Four unbraced legs hold up a welding table. This is the post of one leg, between a plate at the top and a plate at the bottom.

- The upper plate's underside is 740 mm above the floor and the lower plate's top is 63 mm above it, at the nominal setting. Both plates are flat and square to the leg.
- Four countersunk screws, with heads 26.9 mm across, sit in the upper plate on a 104 mm square about the axis. A key must reach them from below.
- A round nut 36 mm across stands up from the lower plate on the axis, and a 24 mm screw rises through it to 106 mm above that plate.
- Load: 5.8 kN down the axis.
- Stiffness: under 125 N sideways at the foot, up to 760 mm below the upper plate, the post may bend 0.15 mm.
- 1,200 posts a year, at low cost.

Stiffness decides the section, not strength: 5.8 kN on 1,188 mm² is only 4.9 N/mm². So plain S235 is enough, and a stock square tube needs nothing but two square saw cuts, 677 mm apart.

An 80 x 80 x 4 mm tube has a second moment of 1.13 million mm⁴. As a cantilever, 125 x 760³ / (3 x 210,000 x 1.13 million) gives 0.08 mm. A 60 x 60 x 4 mm tube would bend 0.19 mm and miss the limit.

The 72 mm opening leaves 18 mm all round the nut and lets the foot's screw rise freely. Outside, the tube's rounded corners stay 6 mm from the screw heads, so a weld bead fits between and the key can pass alongside. The tube is welded to both plates and powder coated with them.

The part in build123d (millimetres):

```python
"""Leg tube, upright on its axis. Z = 0 is its lower end, 63 mm above the floor."""

from build123d import *

HEIGHT = 860
PLATE = 10
APRON_H = 100
LEG = 80
LEG_WALL = 4
LEG_R = 6
SOLE_RISE = 1  # the foot's underside is this much higher at its rim than where it stands
DISC_T = PLATE + SOLE_RISE
FOOT_GAP = 42
TOP_Z = HEIGHT - PLATE
CORNER_Z = TOP_Z - APRON_H
HEAD_Z = CORNER_Z - PLATE
END_Z = DISC_T + FOOT_GAP
LEG_Z = END_Z + PLATE
LEG_L = HEAD_Z - LEG_Z

with BuildPart() as tube:
    with BuildSketch():
        RectangleRounded(LEG, LEG, LEG_R)
        offset(amount=-LEG_WALL, mode=Mode.SUBTRACT)
    extrude(amount=LEG_L)

result = tube.part
```
